A robot's lid has 4 mm steel skirts that hang beside its hull with a gap of 2 mm, which welding may change to anything from 0 to 3.5 mm. At each of ten places an M8 screw, tightened to about 12 kN, pulls the skirt's side toward the hull, and this part must bridge the gap so that the skirt isn't bent. The skirt is tapped M16 x 1 there, in line with the screw; a washer 24 mm across lies under the screw's head. It is set from outside with the lid in place, outdoors, in rain and road salt. 300 are used a year.

A loose spacer would fit one gap only. A threaded bush run through the skirt until it touches the hull fits them all.

The length follows from the widest case: 3.5 mm of gap plus 4 of skirt is 7.5, so 8 mm still stands 0.5 proud and the washer clamps the bush, not the skirt.

A 10 mm hexagon right through takes an ordinary key and lets the M8 screw pass. That leaves about 81 mm² of end face, or 150 MPa at 12 kN, below the yield of 304. Stainless needs no coating, which would clog a fine thread. It is threaded and parted from bar, its ends chamfered 0.7 to start easily from either side, and the hexagon is broached.

CAD program (CadQuery, mm):

```python
"""Deck bush. Screwed through the skirt until it touches the hull, so that the deck screw clamps solid over any gap from 0 to 3.5"""

import math
import cadquery as cq

DECK_BUSH = (16, 8, 10)

d, length, bore = DECK_BUSH

bush = (
    cq.Workplane("XY")
    .circle(d / 2)
    .extrude(length)
    .faces("<Z or >Z")
    .edges()
    .chamfer(0.7)
)

hexagon = cq.Workplane("XY").polygon(6, bore / math.cos(math.pi / 6)).extrude(length)

result = bush.cut(hexagon)
```
